Batteries slide on a smooth deck, so a quadcopter's flat top plate gets a non-slip pad between the two. Battery straps rise through the deck at x = ±16.8 mm from y = -26.5 to 23, and at x = ±12.3 from y = 38.5 to 79, from the frame's centre. Screw heads 5.7 mm across and 1.65 mm high stand at (±16.2, -82), (±16.2, -32), (±18.8, 34.5) and (±12.8, 91.7), and must not touch the battery. The deck has hexagonal openings of 4.3 to 6.3 mm radius at (0, 74), (0, 58.6), (0, 42.8), (0, -49.5), (±6.3, -60.8) and (0, -72), to be left open. It carries 70 N at most, in wet and frost; 10,000 a year.

Grip when wet points to rubber with a textured face. Pressing it in a mould gives outline, openings and texture in one step, and leaves the back flat for the adhesive.

The pad is 3 mm thick, so the battery lies 1.35 mm above the screw heads. It is about 163 mm long. Its sides follow the straps, 16.4 mm from the middle in front and 11.8 mm at the rear, and draw in beside the screw heads. The front end narrows further, to a rounded point.

The openings are 1.1 mm larger in radius than the deck's. A pad stuck on slightly out of place still doesn't overhang them.

The face carries staggered rings, 3.8 mm across and 4.6 mm from centre to centre, as grooves 0.4 mm wide and 0.3 mm deep. Only whole rings are placed, so none breaks through an edge and starts a tear.

The model, in CadQuery:

```python
"""Battery pad."""

import math
import cadquery as cq

PAD_T = 3
CORNER_R = 1.5                      # in the corners of the hexagonal openings
PAD_EDGE = [(0, -80.3, 6), (6.3, -76.5, 4), (10, -67.5, 6), (13.4, -64, 3), (12.8, -30, 2), (16.4, -26.5, 2), (16.4, 27, 6),
            (11.8, 36, 6), (11.8, 77, 4), (5, 84, 4)]
HEXAGONS = [(0, 74, 5.8), (0, 58.6, 7.4), (0, 42.8, 5.8), (0, -49.5, 5.8), (6.3, -60.8, 5.4), (-6.3, -60.8, 5.4), (0, -72, 5.8)]
GRIP_D, GRIP_PITCH = 3.4, 4.6       # the rings of the pad's non-slip face
GRIP_LINE, GRIP_DEPTH = 0.4, 0.3


def both_sides(half):
    """A whole outline from its right half."""
    return [*half, *[(-x, *rest) for x, *rest in reversed(half) if x]]


def rounded(corners):
    """The plate inside corners (x, y, radius)."""
    plate = cq.Workplane("XY").polyline([corner[:2] for corner in corners]).close().extrude(PAD_T)
    for x, y, radius in corners:
        corner = cq.selectors.NearestToPointSelector((x, y, PAD_T / 2))
        plate = plate.edges("|Z").edges(corner).fillet(radius)
    return plate


def hexagon(x, y, radius):
    plane = cq.Plane(origin=(x, y, 0), xDir=(0, 1, 0), normal=(0, 0, 1))
    return cq.Workplane(plane).polygon(6, 2 * radius).extrude(PAD_T).edges("|Z").fillet(CORNER_R)


def grip_centres(pad):
    """Staggered rows of rings, wherever a whole one fits on the pad."""
    solid, row = pad.solids().val(), GRIP_PITCH * math.sin(math.radians(60))
    rims, box = cq.Compound.makeCompound(pad.faces(">Z").edges().vals()), solid.BoundingBox()
    rows, columns = int(box.ymax / row), int(box.xmax / GRIP_PITCH) + 1
    grid = [((i + j % 2 / 2) * GRIP_PITCH, j * row) for j in range(-rows, rows + 1) for i in range(-columns, columns + 1)]
    return [(x, y) for x, y in grid
            if solid.isInside(cq.Vector(x, y, PAD_T / 2))
            and rims.distance(cq.Vertex.makeVertex(x, y, PAD_T)) > GRIP_D / 2 + GRIP_LINE]


pad = rounded(both_sides(PAD_EDGE))
for x, y, radius in HEXAGONS:
    pad = pad.cut(hexagon(x, y, radius))

rings = (
    cq.Workplane("XY", origin=(0, 0, PAD_T))
    .pushPoints(grip_centres(pad))
    .circle((GRIP_D + GRIP_LINE) / 2)
    .circle((GRIP_D - GRIP_LINE) / 2)
    .extrude(-GRIP_DEPTH)
)

result = pad.cut(rings)
```
